This is the button that a fingertip presses sideways to unlatch a server bezel. It also has to block the latch when a laptop lock is fitted.

In mm, x is outward from the cap's seam, y from the centre line, z forward from the seating plane.

It rides on a 1.5 thick flat bolt whose front is at z = 2.35, with 2.3 holes at x = -2, y = ±6. Bolt and button move 5.5 toward negative x. The cap's face pad lies above, underside z = 12.5, in an opening 23.3 wide.

Two return springs, 4.2 inside and 13 long when fitted, stand between it and a steel flange at x = -16.2. The flange has 3.7 holes at y = ±4.2, z = 5.3. The springs go solid at 5.

The lock's T-head ends at x = -6.0 or -6.5, and its front lies between z = 11 and 12.5. A finger may also pull the bezel forward by this part with 100 N. Make 100,000 a year.

The button pushes, guides, stops and locks, so all of that is cast into one zinc piece and painted.

A plate 20 mm wide and 2.4 mm thick takes the finger. Its lip reaches 4.3 mm outward for the forward pull. With 100 N at 2.8 mm from the plate, the 1.5 mm thick lip sees 280 / 7.5 = 37 MPa.

At the back, a second lip ends at x = -5.8, 0.2 to 0.7 mm from the lock's head. It is 3 mm deep, so it still meets a head that sits at z = 11.

Two 3.4 mm rods carry the springs and run through the flange's holes. A blade between them is 7.5 mm long and meets the flange after 5.5 mm of travel, before the coils close.

Two cast 2.2 mm posts pass through the bolt and are riveted over, which saves separate fasteners.

The part in CadQuery (millimetres):

```python
"""Release button."""

import cadquery as cq

PIN_T = 1.5
PIN_Z = 1.6
CAP_H = 15
EDGE_R = 0.35
WALL = 1.5
PAD_T = 2.5
INSIDE_R = 0.3
DRAFT = 1
PLAY = 0.3
FLANGE_X = -16.2
BUTTON_X, BUTTON_W = 3.5, 20
STROKE, BUTTON_BACK, PLATE_X, PLATE_T = 5.5, -5.8, -2, 2.4
LOCK_LIP_H = 3  # meets the T-head of a laptop lock, which is made for walls of 2.5 to 4
BLADE_W, BLADE_H, ROD_D, ROD_L, ROD_DRAFT, ROD_TIP_R = 1.6, 4, 3.4, 17.5, 0.5, 1.2
RIVET_Y = 6
RIVET_D = 2.2
RIVET_HEAD_D = 3.4
RIVET_HEAD_H = 0.6
SPRING_Y, SPRING_Z = 4.2, 5.3
PIN_BACK, PIN_FRONT, BUTTON_TOP = PIN_Z - PIN_T / 2, PIN_Z + PIN_T / 2, CAP_H - PAD_T - PLAY
SPRING_L = PLATE_X - PLATE_T / 2 - FLANGE_X
SIDES = (1, -1)


def patch(x0, x1, y0, y1, radius):
    """The rectangle between these four lines."""
    points = [(x0, y0), (x1, y0), (x1, y1), (x0, y1), (x0, y0)]
    return cq.Sketch().polygon(points).vertices().fillet(radius).reset()


def prism(sketch, z0, z1, taper=0):
    """The sketch at z0, narrowing toward z1."""
    plane = "front" if z1 > z0 else "back"  # the sketches are symmetric in x
    return cq.Workplane(plane, origin=(0, 0, z0)).placeSketch(sketch).extrude(abs(z1 - z0), taper=taper)


def button_blank(rivet_length=PIN_T + RIVET_HEAD_H * (RIVET_HEAD_D / RIVET_D) ** 2):
    """The button as cast: its x, y and z are the bezel's y, z and x, and its z = 0 is the plate's middle, at the bezel's x = -2.
    Its rivets hold the stock for their heads."""
    half, back = BUTTON_W / 2, -PLATE_T / 2

    # the plate that the finger pushes
    button = (
        cq.Workplane("XY")
        .placeSketch(patch(-half, half, PIN_FRONT, BUTTON_TOP, EDGE_R))
        .extrude(PLATE_T / 2, both=True)
    )
    for start, end, height in ((-back, BUTTON_X, WALL), (back, BUTTON_BACK, LOCK_LIP_H)):  # one lip for the finger, and one just short of the lock's T-head
        lip = patch(-half, half, BUTTON_TOP - height, BUTTON_TOP, EDGE_R)
        button = button.union(prism(lip, start, end - PLATE_X, DRAFT))
    button = button.faces(">Z").edges().fillet(EDGE_R / 2)

    blade = patch(-BLADE_W / 2, BLADE_W / 2, SPRING_Z - BLADE_H / 2, SPRING_Z + BLADE_H / 2, EDGE_R)
    button = button.union(prism(blade, back, back + STROKE - SPRING_L, DRAFT))  # meets the flange

    # the springs' rods, which run in the steel flange
    rods = (
        cq.Workplane("back", origin=(0, 0, back))
        .pushPoints([(side * SPRING_Y, SPRING_Z) for side in SIDES])
        .circle(ROD_D / 2)
        .extrude(ROD_L, taper=ROD_DRAFT)
    )
    button = button.union(rods).faces("<Z").edges().fillet(ROD_TIP_R)

    seat = button.faces(cq.selectors.NearestToPointSelector((0, SPRING_Z, back))).val()
    roots = [e for root in seat.innerWires() for e in root.Edges()]
    button = button.newObject(roots).fillet(INSIDE_R)

    rivets = (
        cq.Workplane("XZ", origin=(0, PIN_FRONT, 0))
        .rarray(2 * RIVET_Y, 1, 2, 1)
        .circle(RIVET_D / 2)
        .extrude(rivet_length)
    )
    return button.union(rivets)


# heads, riveted behind the bolt
heads = (
    cq.Workplane("XZ", origin=(0, PIN_BACK, 0))
    .rarray(2 * RIVET_Y, 1, 2, 1)
    .circle(RIVET_HEAD_D / 2)
    .extrude(RIVET_HEAD_H)
)

result = button_blank(PIN_T).union(heads)
```
